- End cover of an outdoor charger module: hides leads, passes cooling air and carries a status light. A fitter pulls it off for service.
- Datum: the body's end plane, at its middle; x outward, y back, z up, mm.
- End frame: flanges 2 thick, inner faces at z ±132, reaching x 0 from y −95 to 120. Each has openings 7 × 13 at y −87 and 108, outer edge at x −9.
- Air: an estimated 76 m³/h, through the frame at y 42 to 125.
- Leads bend out to x 34.
- Light: diffuser 12 × 269 × 5.5 over a 9 × 262 board, upright, visible from the side; its 4.5 mm lead leaves 19 above the middle through a seal for a 9 mm bore, 7 long.
- Room: x to 110, y ±130, z −134 to 136; the layer below starts at −134.
- Load: a hand's push. −25 to 55 °C.
- Yearly need: 4,000.

A deep shell with grooves, slots and snaps in one piece calls for injection moulding. Polycarbonate V0 bends far enough for the snaps, and the outer wall is 2.4 mm.

- **Reach:** 48 mm, which clears the bent leads.
- **Air:** six rear grooves have staggered slots 7 mm wide, about 8,800 mm² in all. 0.0211 m³/s / 0.0088 m² = 2.4 m/s. The slots lie 3 mm below the ribs.
- **Snaps:** four arms with 1.5 mm barbs. Slits free each arm over about 21 mm, so bending it 1.3 mm strains its root by 1.5 × 2.2 × 1.3 / 21² = 1%. The barbs are ramped, and a firm pull frees them.
- **Support:** tongues reach 3.5 mm inside the frame's flanges and take a push from above; gussets stiffen the walls behind them.
- **Light:** a groove 27 mm wide and 6 mm deep sinks the strip below the surface. A neck behind it holds the lead's seal.

The part in CadQuery (millimetres):

```python
"""Right cover."""

import math
import cadquery as cq

HEIGHT = 270
DEPTH = 260
DRAFT, FINE_DRAFT, SEAM = 1, 0.6, 0.3
SHEET = 2
HALF = (HEIGHT - SHEET) / 2  # the end frames' half height
FRONT_Y = -DEPTH / 2
BACK_Y = DEPTH / 2 - 2.5
LAYER_GAP = 0.5
NECK_D = 12
NECK_BORE = 9
NECK_L = {"light": 30, "reader": 9}
REACH, CORNER_R, COVER_WALL = {-1: 75, 1: 48}, 25, 2.4
RIBS, RIB_Y, RIB_PITCH, RIB_W, RIB_H, RIB_R = 12, 124, 17.3, 6.4, 3, 0.7
SLOT_ROWS, SLOT_W, SLOT_L, SLOT_PITCH = 6, 7, 44, 54
LIGHT_Y = -83
LIGHT_GROOVE = 27
LIGHT_DEEP = 6
LIGHT_PLUG_Z = 20
SHELF_OUT, SHELF_IN, SHELF_R = HALF - SHEET - 0.2, HALF - SHEET - 2.4, 0.6  # top and bottom walls pass inside the frame's flanges
SNAP_Y, SNAP_W, SNAP_IN, BARB = (-87, 108), 12, 9, 1.5
TONGUE, GUSSETS, GUSSET_H, GUSSET_R = 3.5, [RIB_Y - RIB_PITCH * k for k in (6.5, 10.5)], 40, 0.5  # tongues rest a cover on the frame


def lean(height, draft=DRAFT):
    return abs(height) * math.tan(math.radians(draft))


def post(d, x0, x1, draft, origin):
    """Round bosses or holes along x that narrow by their draft from x0 to x1."""
    return (
        cq.Workplane("XZ", origin=origin)
        .polyline([(x0, 0), (x0, d / 2), (x1, d / 2 - lean(x1 - x0, draft)), (x1, 0)])
        .close()
        .revolve(360, (0, 0, 0), (1, 0, 0))
    )


def top_and_bottom(profile, y, width):
    """A profile in x and z, extruded to a width centred on y, and its mirror image below."""
    return (
        cq.Workplane("XZ", origin=(0, y + width / 2, 0))
        .polyline(profile)
        .close()
        .extrude(width)
        .mirror("XY", union=True)
    )


def cover_plan(reach, inset):
    """An end cover from above, from its seam outward: round corner, grooves between the ribs, and the light's groove."""
    grooves = [(RIB_Y - RIB_PITCH * (k + 0.5), RIB_PITCH - RIB_W, RIB_H) for k in range(RIBS - 1)] + [(LIGHT_Y, LIGHT_GROOVE, LIGHT_DEEP)]
    x, front, back, less = reach - inset, FRONT_Y + inset, BACK_Y + 0.5 - inset, lean(reach, FINE_DRAFT)
    plan = (
        cq.Sketch()
        .polygon([(SEAM, front), (x, front + less), (x, back - less), (SEAM, back), (SEAM, front)])
        .vertices(cq.selectors.NearestToPointSelector((x, front + less, 0)))
        .fillet(CORNER_R - inset)
        .reset()
    )
    for y, wide, deep in grooves:
        plan = plan.push([(x - deep / 2, y)]).trapezoid(wide + 2 * inset, deep, 85, angle=90, mode="s").reset()
    low, high = (x - 0.1, x + 0.1) if inset else (x - LIGHT_DEEP - 0.1, x - 0.1)  # hollow corners: behind the crests, or in the grooves
    corners = cq.selectors.BoxSelector((low, LIGHT_Y - LIGHT_GROOVE / 2 - inset - 0.1, -1), (high, DEPTH, 1))
    return plan.vertices(corners).fillet(RIB_R).reset()


reach = REACH[1]

shelf, under, less = SHELF_OUT, SHELF_IN, lean(reach, FINE_DRAFT)
wall, light = reach - RIB_H - COVER_WALL / 2, (reach - LIGHT_DEEP, LIGHT_Y, LIGHT_PLUG_Z)

plates = cq.Workplane("XY", origin=(0, 0, -HALF))
thin, thick = 0.6, 0.6 + lean(wall - SEAM, FINE_DRAFT)
for y in GUSSETS:
    plates = plates.polyline([(SEAM, y - thin), (wall, y - thick), (wall, y + thick), (SEAM, y + thin)]).close()
plates = plates.extrude(2 * HALF)
gussets = top_and_bottom(
    [(SEAM, shelf - 1), (wall, shelf - GUSSET_H), (wall, shelf - 1)], 0, 2 * DEPTH
).intersect(plates)

room = (
    cq.Workplane("XY", origin=(0, 0, -HEIGHT))
    .placeSketch(cover_plan(reach, COVER_WALL))
    .extrude(2 * HEIGHT)
    .cut(top_and_bottom([(SEAM, under), (reach, under - less), (reach, shelf), (SEAM, shelf)], 0, 2 * DEPTH))
)
room = (
    room.edges()
    .filter(lambda e: under - 1 < abs(e.Center().z) < HALF and e.Center().x > 1)
    .fillet(SHELF_R)
)

part = (
    cq.Workplane("XY", origin=(0, 0, LAYER_GAP - HALF))
    .placeSketch(cover_plan(reach, 0))
    .extrude(HEIGHT - LAYER_GAP)
    .cut(room)
)

# air slots, staggered from groove to groove
slot_places = [
    (RIB_Y - RIB_PITCH * (row + 0.5), SHEET / 2 + SLOT_PITCH * (k - (4 + row % 2) / 2))
    for row in range(SLOT_ROWS)
    for k in range(5 + row % 2)
]
slots = (
    cq.Workplane("YZ", origin=(reach - RIB_H - COVER_WALL, 0, 0))
    .pushPoints(slot_places)
    .rect(SLOT_W, SLOT_L)
    .extrude(RIB_H + COVER_WALL)
    .edges("|X")
    .fillet(2)
    .intersect(cq.Workplane("XY").box(3 * reach, DEPTH, 2 * under - 3))
)
part = part.cut(slots)

part = part.union(post(NECK_D, -NECK_L["light"], -COVER_WALL, -FINE_DRAFT, light))
part = part.cut(post(NECK_BORE, -NECK_L["light"], 0, FINE_DRAFT, light))


def gusset_root(edge):
    """Edges where a gusset meets the shelf or the outer wall."""
    c = edge.Center()
    beside = any(abs(c.y - y) < 2 * thin for y in GUSSETS)
    return beside and abs(c.z) < under and (abs(c.z) > under - 1 or c.x > wall - 3)


part = part.union(gussets)
part = part.edges().filter(gusset_root).fillet(GUSSET_R)

for z in (under, -shelf):
    part = part.union(
        cq.Workplane("XY", origin=((SEAM - TONGUE) / 2, sum(SNAP_Y) / 2, z))
        .box(TONGUE + SEAM, SNAP_Y[1] - SNAP_Y[0], shelf - under, centered=(True, True, False))
    )

# snap arms
snap = [
    (-SNAP_IN - 6, under), (SEAM, under), (SEAM, shelf), (-SNAP_IN, shelf), (-SNAP_IN - 0.9, shelf + BARB),
    (-SNAP_IN - 2, shelf + BARB), (-SNAP_IN - 6, shelf - 0.8),
]
for y in SNAP_Y:
    part = part.union(top_and_bottom(snap, y, SNAP_W))
part = part.cut(
    cq.Workplane("XY")
    .pushPoints([(0, y + s * (SNAP_W / 2 + 1)) for y in SNAP_Y for s in (-1, 1)])
    .box(24, 2, 2 * HALF)
)

result = part
```
